This part joins one hub motor of an indoor service robot to its vertical suspension. Datum: the axle's centre, z up, y fore and aft, x inboard.

- Axle: 16 mm, along x, with a flat 7 mm below its centre. The hub's shoulder bears at x = -12.5. The wheel must drop out downward once a 10 mm clamp plate is off; the plate has two 6.6 mm holes at y = ±14.5.
- Guide rods: 10 mm, vertical, at y = ±40. Each runs in two bronze bushes, 16 mm outside and 16 long.
- A spring, 18 mm outside, stands round each rod and presses down with 54 N.
- Anti-roll bar: its end enters 20 mm deep from inboard, at z = 31, carries a roller 16 mm outside and 16 long, and wanders 3 mm fore and aft.
- Chassis plate: top at z = 4 at rest, with a notch 48 mm wide in y round the axle. Travel is 11 mm down, ending on this plate, and 8 mm up.

Wheel load is up to 250 N, 45 mm outboard of the rods; motor torque is 12 N m. We need 100 a year.

The carrier has to hold an axle, two bush bores and a roller in true relation, so I mill it from 6061-T6 flat bar, 25 mm thick.

The upper bar is 106 mm long and runs from z = 15 to 47. That is 11 mm above the chassis plate, so its underside ends the droop, and it is just as high as two bushes. The offset wheel load gives 250 x 45 = 11,250 N mm. Shared by two rods, over about 21 mm between the bush reactions, that is some 270 N at each. The motor's 12 N m pushes with 171 N at the tyre's foot, 101 mm below the middle of the bushes: 17,300 N mm fore and aft, or some 410 N at each rod, and 43 N more on the lower bush from the push itself. The push also acts 45 mm outboard of the rods and twists the carrier about the vertical: 7,700 N mm over their 80 mm pitch, or 48 N more at each bush, in line with the 270 N on one rod. Both loads together put some 550 N on that rod's lower bush, or 3.4 N/mm² over its 10 x 16 mm, which bronze bears easily.

A 42 mm lug reaches down through the notch with 3 mm to spare each side. Its 16 mm axle seat is open below, 16.2 mm wide, so the wheel drops out. The lug ends at z = -6, 1 mm above the axle's flat, so the clamp presses on the axle first. Two M6 threads, 12 mm deep, take its screws.

The roller's slot is 24 x 16.1 mm and 20.5 deep: 4 mm of wander each way, with 15 mm of solid metal left above the axle. The bush seats are 15.97 mm, for a press fit.

The part in OpenSCAD (millimetres):

```openscad
// Wheel carrier.

$fn = 96;

CHASSIS_Z = 64;
CHASSIS_T = 10;
CHASSIS_TOP = CHASSIS_Z + CHASSIS_T;
WHEEL_D = 140;
AXLE_D = 16;
GUIDE_PITCH = 80;
DROP = 11;
CARRIER_T = 25;
CARRIER_L = 106;
LUG_W = 42;
LUG_BELOW = 6;
CARRIER_LEAD = 0.5;
CLAMP_PITCH = 29;
AXLE_MOUTH = AXLE_D + 0.2;
BUSH_D = 16;
BUSH_L = 16;
BUSH_SEAT = 15.97;
CARRIER_LOW = CHASSIS_TOP + DROP - WHEEL_D / 2;  // above the axle
CARRIER_HIGH = CARRIER_LOW + 2 * BUSH_L;
BAR_END = 20;
ROLLER_Z = CARRIER_LOW + BUSH_L;
ROLLER_SLOT = [24, BUSH_D + 0.1, BAR_END + 0.5];  // in each carrier, for a bush that rolls on the bar's end
POST_THREAD = 12;
SIDES = [1, -1];
eps = 0.01;

function outline(half) =
    concat(half, [for (i = [len(half) - 1 : -1 : 0]) [-half[i].x, half[i].y]]);

POST_DRILL = POST_THREAD + 5;
CARRIER_OUTLINE = outline([
    [LUG_W / 2, -LUG_BELOW],
    [LUG_W / 2, CARRIER_LOW],
    [CARRIER_L / 2, CARRIER_LOW],
    [CARRIER_L / 2, CARRIER_HIGH]
]);

// A hole along z, with a chamfer at each mouth.
module led_in(d, z0, z1, lead) {
    rotate_extrude()
        polygon([
            [0, z0 - eps],
            [d / 2 + lead, z0 - eps],
            [d / 2 + lead, z0],
            [d / 2, z0 + lead],
            [d / 2, z1 - lead],
            [d / 2 + lead, z1],
            [d / 2 + lead, z1 + eps],
            [0, z1 + eps]
        ]);
}

module roller_slot() {
    hull()
        for (s = SIDES)
            translate([s * (ROLLER_SLOT[0] - ROLLER_SLOT[1]) / 2, 0])
                circle(d = ROLLER_SLOT[1]);
}

module carrier() {
    difference() {
        rotate([90, 0, 90])
            linear_extrude(CARRIER_T, center = true)
                polygon(CARRIER_OUTLINE);

        // Axle seat, open below
        rotate([0, 90, 0])
            cylinder(d = AXLE_D, h = CARRIER_T + 2 * eps, center = true);
        translate([-CARRIER_T / 2 - eps, -AXLE_MOUTH / 2, -LUG_BELOW - eps])
            cube([CARRIER_T + 2 * eps, AXLE_MOUTH, LUG_BELOW + eps]);

        translate([CARRIER_T / 2 - ROLLER_SLOT[2], 0, ROLLER_Z])
            rotate([90, 0, 90])
                linear_extrude(ROLLER_SLOT[2] + eps)
                    roller_slot();

        for (s = SIDES) {
            // Guide bush seats
            translate([0, s * GUIDE_PITCH / 2, 0])
                led_in(BUSH_SEAT, CARRIER_LOW, CARRIER_HIGH, CARRIER_LEAD);

            // Clamp screws
            translate([0, s * CLAMP_PITCH / 2, -LUG_BELOW - eps]) {
                cylinder(d = 6, h = POST_THREAD + eps);
                cylinder(d = 5, h = POST_DRILL + eps);
            }
        }
    }
}

carrier();
```
